A servo motor's holding brake is opened by an electromagnet. This part is its magnetic body and carries the rest of the brake. Datum: mounting face and shaft axis, z toward the armature; angles from x. 30,000 a year.

- Bracket: pilot 18.94 x 1.5 mm; M3 threads on a 54.5 mm circle at 45°, 165° and 285°, for M3 x 20 screws entering 6 mm.
- Shaft: 14 mm, turning inside.
- Coil: 31.2 mm bore, 46.6 outside, 20.2 long, about 600 ampere-turns; fitted from the armature side with its two leads attached. They leave at 100°, z 21, in a 5 mm bush.
- Pole face at z 25. The armature, 62 mm across, rests 0.2 mm away.
- Six springs, 5.5 mm across and 13.2 long as fitted, push it with 40 N each, on the 54.5 mm circle every 60° from 0°.
- Three 6.2 mm spacers stand on the face on a 61 mm circle at 30°, 150° and 270°; M3 screws enter 5.1 mm.
- Stay within 71 mm diameter, the bore of the bracket's rim round the mounting face; clear 3 mm screws at radius 33, at 45° and every 90°.

The body has to carry flux, so it is pressed from carbon-free iron powder and sintered. Outline and coil pot come straight from the press. Holes and lead slot are machined, and both faces are ground.

The pot runs from 31 to 47 mm diameter and is 20.4 mm deep, which sinks the coil 0.2 mm below the pole face. The inner pole has a 16 mm bore and clears the shaft by 1 mm. The outer pole ends at 62 mm, and only three ears reach 70 mm, under the spacers.

Springs and mounting screws share the 7.5 mm wide outer pole. Spring pockets are 5.8 mm across and 13 deep. Screw heads sit in 6 mm counterbores, 11 mm down, with walls of 0.75 mm on either side. These are the thinnest places in the body.

A 3 mm slot, open at the pole face, lets the leads drop in with the coil. It ends in a 5.1 mm hole for the bush.

The model, in build123d:

```python
"""Brake body."""

import math
from build123d import *

LEAD_IN = 0.3
M3_CLEAR = 3.4
LEAD_HOLE_D = 5.1
BRAKE_D = 62
BRAKE_BORE = 16
BRAKE_BODY_L = 25
BRAKE_PCD = 54.5
BRAKE_ANGLE = 45
BRAKE_SEAT_D, BRAKE_SEAT_L = 19, 1.8
BRAKE_COUNTERBORE_D, BRAKE_SCREW_SINK = 6, 11  # an M3 head has more play here than its shank has in the hole
POT_ID, POT_OD, POT_DEPTH = 31, 47, 20.4
LEAD_SLOT_W, LEAD_SLOT_ANGLE, BRAKE_LEAD_Z, BRAKE_TAP, BRAKE_DRILL = 3, 100, 21, 7, 9.5
SPRING_POCKET_D, SPRING_POCKET_L = 5.8, 13
SPACER_PCD = 61
SPACER_ANGLE = 30
SPACER_EAR_D = 9


def polar(radius, angle):
    return radius * math.cos(math.radians(angle)), radius * math.sin(math.radians(angle))


def bolt_circle(pcd, count, first=0):
    return [polar(pcd / 2, first + 360 / count * k) for k in range(count)]


def lean(depth, draft):
    return depth * math.tan(math.radians(draft))


BRAKE_SPOTS = bolt_circle(BRAKE_PCD, 3, BRAKE_ANGLE)
SPACER_SPOTS = bolt_circle(SPACER_PCD, 3, SPACER_ANGLE)
SPRING_SPOTS = bolt_circle(BRAKE_PCD, 6, SPACER_ANGLE + 30)


def half_section(*points):
    """A sketch to revolve about z, through (radius, z) or (radius, z, fillet)."""
    with BuildSketch(Plane.XZ) as sketch:
        Polygon(*[p[:2] for p in points], align=None)
        for r, z, radius in (p for p in points if len(p) == 3):
            fillet(sketch.vertices().sort_by_distance((r, z, 0))[0], radius)
    return sketch.sketch


def tapped_hole(d, core, thread, drilled):
    """A blind tapped hole down from z = 0, ending in the drill's point."""
    with BuildPart() as hole:
        revolve(half_section((0, 0), (d / 2, 0), (d / 2, -thread), (core / 2, -thread),
                             (core / 2, lean(core / 2, 20) - drilled), (0, -drilled)), Axis.Z)
    return hole.part


def ring(outside, bore, length):
    with BuildPart() as part:
        with BuildSketch():
            Circle(outside / 2)
            Circle(bore / 2, mode=Mode.SUBTRACT)
        extrude(amount=length)
    return part.part


def brake_outline():
    """A disc with an ear for each spacer."""
    with BuildSketch() as sketch:
        Circle(BRAKE_D / 2)
        with Locations(*SPACER_SPOTS):
            Circle(SPACER_EAR_D / 2)
        roots = sketch.vertices().filter_by(lambda v: math.hypot(v.X, v.Y) < BRAKE_D / 2 + 0.01)
        fillet(roots.filter_by(lambda v: min(math.dist((v.X, v.Y), spot) for spot in SPACER_SPOTS) < SPACER_EAR_D), 2)
    return sketch.sketch


bore, seat, rim = BRAKE_BORE / 2, BRAKE_SEAT_D / 2, BRAKE_D / 2
with BuildPart() as part:
    extrude(brake_outline(), BRAKE_BODY_L)
    revolve(half_section((0, 0), (seat + LEAD_IN, 0), (seat, LEAD_IN), (seat, BRAKE_SEAT_L), (bore, BRAKE_SEAT_L),
                         (bore, BRAKE_BODY_L), (0, BRAKE_BODY_L)), Axis.Z, mode=Mode.SUBTRACT)
    with Locations((0, 0, BRAKE_BODY_L - POT_DEPTH)):
        add(ring(POT_OD, POT_ID, POT_DEPTH), mode=Mode.SUBTRACT)
    with Locations(*[(x, y, BRAKE_BODY_L) for x, y in SPRING_SPOTS]):
        Hole(SPRING_POCKET_D / 2, SPRING_POCKET_L)
    with Locations(*[(x, y, BRAKE_BODY_L) for x, y in BRAKE_SPOTS]):
        CounterBoreHole(M3_CLEAR / 2, BRAKE_COUNTERBORE_D / 2, BRAKE_SCREW_SINK)
    with Locations(*[(x, y, BRAKE_BODY_L) for x, y in SPACER_SPOTS]):
        add(tapped_hole(3, 2.5, BRAKE_TAP, BRAKE_DRILL), mode=Mode.SUBTRACT)
    with BuildSketch(Plane((*polar(POT_OD / 2 - 2, LEAD_SLOT_ANGLE), BRAKE_LEAD_Z), z_dir=(*polar(1, LEAD_SLOT_ANGLE), 0))):
        Circle(LEAD_HOLE_D / 2)
    extrude(amount=rim, mode=Mode.SUBTRACT)
    with BuildSketch(Plane.XY.offset(BRAKE_LEAD_Z)):  # the leads and their joints drop into this slot with the coil
        with PolarLocations(POT_OD / 2 - 2, 1, LEAD_SLOT_ANGLE):
            Rectangle(rim, LEAD_SLOT_W, align=(Align.MIN, Align.CENTER))
    extrude(amount=BRAKE_BODY_L, mode=Mode.SUBTRACT)

result = part.part
```
